Needed: the top of a shallow moulded ABS air duct between a robot vacuum's dust bin and its blower, which draws up to 18 kPa.

Datum: blower axis at the duct's rim; x right, y forward, z up, mm.
- Duct's outline: tangent band round circles of radius 22 at (0, 0) and radius 4 at (21.5, 26) and (56.7, 26), plus a rectangle x 17.5 to 60.7, y 26 to 33.25. Walls 2 thick.
- The end at y 33.25 is open. A foam gasket bears on that face, up to z 1.4.
- A post of the robot's shell, 1.8 × 24 at (−8, 0), ends at z 1.8 and must hold the duct down on the blower's foam gasket, which is squeezed from 3 to 2.
- Permanent, airtight joint; 300,000 a year.

The lid is a flat plate with the duct's outline, moulded in ABS like the duct so that the two can be welded. At 1.8 mm it just meets the shell's post, which then holds the duct down against the push of the foam under it. Its front edge, flush with the duct's open end, gives the foam gasket its upper landing.

Suction pulls the plate onto the walls: about 2,500 mm² × 18 kPa = 45 N. Over the round end, taken as a clamped disc of 20 mm radius, the stress is 0.75 × 0.018 × 20² / 1.8² = 1.7 MPa. The front edge has no wall under it: a strip there, clamped at the side walls 39.2 mm apart, sees 0.5 × 0.018 × 39.2² / 1.8² = 4.3 MPa. ABS yields at about 40 MPa, so the plate needs no ribs.

The duct's rim is flat, and an ultrasonic weld between two flat faces melts unevenly and may leak. The lid's underside therefore has a ridge 0.4 mm high and 0.8 mm wide at the root, 1 mm inside the outline, along all the walls but not across the open end. The weld melts it down: spread over the wall, its section of 0.19 mm² leaves a film of 0.1 mm at most, by which the post squeezes the blower's foam further.

A ring of 39.6 mm outside diameter hangs 1.2 mm into the duct's 40 mm round end and centres the lid for welding; 0.8 mm of it is in while the lid still stands on its ridge. It leaves the lid free to turn, so the welding nest must hold lid and duct in line by their outlines. The mould gates the plate at its round end, away from the edge on which the gasket seals.

The part in FreeCAD (millimetres):

```python
"""Fan duct lid, placed as in the robot: the blower's axis stands at x -110, y -78, and the duct's rim at z 87."""

import FreeCAD as App
import Part
from FreeCAD import Vector
from math import acos, atan2, cos, degrees, hypot, radians, sin, tan


def polar(radius, angle, centre=(0, 0)):
    return (centre[0] + radius * cos(radians(angle)), centre[1] + radius * sin(radians(angle)))


THIN = 1.8
BIN_WELL = (-96, 72, -45, 0)
OUTLET = (-89.5, -52, 76, 85.2)
FAN = (-110, -78)
FAN_DUCT_Z = (75, 87)
OPEN_END = BIN_WELL[2] + 0.25


def tangent(x0, y0, r0, x1, y1, r1):
    """The angle at which the outer tangent of two circles touches them, listed anticlockwise."""
    return degrees(atan2(y1 - y0, x1 - x0) - acos((r0 - r1) / hypot(x1 - x0, y1 - y0)))


def fan_duct_outline(z, less=0, end=OPEN_END):
    """The duct's closed outline at height z, its walls moved in by less and its open end at y = end."""
    x0, x1 = OUTLET[0] - 3 + less, OUTLET[1] + 2.7 - less
    r_fan, r_bend = 22 - less, 4 - less
    bend = (OUTLET[1] - 1.3, -52)
    right = tangent(*FAN, r_fan, *bend, r_bend)
    left = tangent(OUTLET[0] + 1, -52, r_bend, *FAN, r_fan)
    # where the fan's left tangent meets the outlet's side
    corner_y = FAN[1] + (r_fan - (x0 - FAN[0]) * cos(radians(left))) / sin(radians(left))

    fan_left, fan_mid, fan_right = [
        Vector(*polar(r_fan, a, FAN), z) for a in (left, (left + right) / 2, right)
    ]
    bend_start, bend_mid, bend_end = [
        Vector(*polar(r_bend, a, bend), z) for a in (right, right / 2, 0)
    ]
    end_right, end_left = Vector(x1, end, z), Vector(x0, end, z)
    corner = Vector(x0, corner_y, z)
    curves = [
        Part.Arc(fan_left, fan_mid, fan_right),
        Part.LineSegment(fan_right, bend_start),
        Part.Arc(bend_start, bend_mid, bend_end),
        Part.LineSegment(bend_end, end_right),
        Part.LineSegment(end_right, end_left),
        Part.LineSegment(end_left, corner),
        Part.LineSegment(corner, fan_left),
    ]
    return Part.Wire([c.toShape() for c in curves])


rim = FAN_DUCT_Z[1]
lid = Part.Face(fan_duct_outline(rim)).extrude(Vector(0, 0, THIN))

ring_base = Vector(*FAN, rim - 1.2)
ring = Part.makeCylinder(39.6 / 2, 1.2, ring_base).cut(Part.makeCylinder(37.2 / 2, 1.2, ring_base))

# the ridge that starts the weld: it follows the duct's walls, leaves the open end free, and melts into the rim
height = 0.4
taper = height * tan(radians(40))
outer = Part.makeLoft([
    fan_duct_outline(rim, 0.6),
    fan_duct_outline(rim - height, 0.6 + taper, OPEN_END - taper),
], True, True)
inner = Part.makeLoft([
    fan_duct_outline(rim, 1.4, OPEN_END + 2),
    fan_duct_outline(rim - height, 1.4 - taper, OPEN_END + 2),
], True, True)
ridge = outer.cut(inner)

result = lid.multiFuse([ring, ridge]).removeSplitter()
Part.show(result)
```
